The hub of a spinning water-jet rotor: water comes in from a swivel above and leaves through two arms. Zero is the shoulder of the swivel's spindle, which has an M16 × 1.5 thread, 9 long, pointing down.

The arms are stainless tubes, 12 outside and 8 inside, straight opposite each other. Their axis is 19 below zero, square to the spindle. The cleaned wall is 80 below zero, and the hub should stay at least 40 from it.

Pressure is 20 MPa and the flow 43 L/min. Each arm brings a bending moment of about 10 N m, and together they turn the hub with 8 N m, always in the direction that tightens the thread. It spins at up to 300 rpm in sea water. Quantity: 20 a year.

High-pressure sea water and welded tubes both point to stainless 316, turned from bar and passivated after welding.

The hub is 36 across and 31 long, which leaves 49 to the wall. From the top comes an M16 × 1.5 thread, 11 deep, so the spindle seats on its shoulder and not on the thread's end. A 10 mm bore goes on down to an 8 mm cross hole that matches the tubes.

Each tube sits in a socket 12.1 across and 6 deep. The socket lines the arm up and gives the weld a clean ring round the outside.

The wall round the thread is 10 mm. As a thick tube, that is 20 × (18² + 8²) / (18² - 8²) = 30 MPa. No locking device is needed, since the recoil tightens the hub; thread sealant is enough.

The part in build123d (millimetres):

```python
"""Jet hub."""

from collections import namedtuple
from functools import cache
from build123d import *

PITCH = {3: 0.5, 4: 0.7, 5: 0.8, 6: 1, 8: 1.25, 10: 1.5, 12: 1.75, 16: 2}  # ISO metric coarse
FINE = 1.5  # pitch of ports and glands
JET_HUB_Z = 80
ARM_Z = 61
ARM_D = 12
ARM_BORE = 8
ARM_SEAT = 12
X = Vector(1, 0, 0)
Z = Vector(0, 0, 1)
SIDES = (-1, 1)


def on(point, z, x=None):
    return Location(Plane(point, x_dir=x, z_dir=z))


def outline(points, plane=Plane.XY):
    """A closed polygon. A third number at a corner is its chamfer, or its radius if negative."""
    with BuildSketch() as sketch:
        with BuildLine():
            Polyline(*[p[:2] for p in points], close=True)
        make_face()
        for p in points:
            if len(p) > 2:
                corner = sketch.vertices().sort_by_distance((p[0], p[1], 0))[0]
                chamfer(corner, p[2]) if p[2] > 0 else fillet(corner, -p[2])
    face = sketch.face()
    return plane * (face if face.normal_at().Z > 0 else -face)


def half_section(points):
    """The section of a round piece, as (radius, z)."""
    return outline(points, Plane.XZ)


class Drilling(namedtuple("Drilling", "at along d depth through pitch sink reamed", defaults=(True, 0, 0, False))):
    """A hole from its mouth inward; a thread is drawn at its major diameter."""

    @property
    def core(self):
        return round(self.d - self.pitch, 1) if self.pitch else round(self.d - 0.2 * self.reamed, 2)

    @property
    def drilled(self):
        return self.depth + (0 if self.through else 2.5 * self.pitch)


def plain(at, along, d, depth, through=True, reamed=False):
    return Drilling(tuple(at), tuple(along), d, depth, through, reamed=reamed)


def tapped(at, along, size, depth, through=False, pitch=None):
    return Drilling(tuple(at), tuple(along), size, depth, through, pitch or PITCH[size])


@cache
def hole_shape(kind):
    lead, point = 1 if kind.through else 0, 0 if kind.through else 0.3 * kind.core
    mouth = [(kind.sink / 2, lead), (kind.sink / 2, 0), (kind.d / 2, (kind.d - kind.sink) / 2)] if kind.sink else [(kind.d / 2, lead)]
    core = [(kind.core / 2, -kind.depth), (kind.core / 2, -kind.drilled)] if kind.drilled > kind.depth else []
    section = [(0, lead), *mouth, (kind.d / 2, -kind.depth - lead), *core, (0, -kind.drilled - lead - point)]
    return Solid.revolve(half_section(list(dict.fromkeys(section))), 360, Axis.Z)


def drill(holes):
    """Cuts the holes from the piece that is being built."""
    add([on(h.at, -Vector(h.along)) * hole_shape(h._replace(at=None, along=None)) for h in holes], mode=Mode.SUBTRACT)


JET_HUB_R = 18
ARM_DROP = ARM_Z - JET_HUB_Z
JET_HUB = [(0, 0), (JET_HUB_R, 0, 1), (JET_HUB_R, ARM_DROP - 12, 2), (0, ARM_DROP - 12)]
JET_HUB_PORT = tapped((0, 0, 0), -Z, 16, 11, pitch=FINE)
JET_HUB_BORE = plain((0, 0, 0), -Z, 10, 4 - ARM_DROP, through=False)
JET_HUB_HOLES = [plain((JET_HUB_R, 0, ARM_DROP), -X, ARM_BORE, 2 * JET_HUB_R), *(plain((end * JET_HUB_R, 0, ARM_DROP), -end * X, ARM_D + 0.1, JET_HUB_R - ARM_SEAT, through=False) for end in SIDES)]


@cache
def make_jet_hub():
    with BuildPart() as hub:
        revolve(half_section(JET_HUB), Axis.Z)
        drill([JET_HUB_PORT, JET_HUB_BORE, *JET_HUB_HOLES])
    return hub.part


result = make_jet_hub()
```
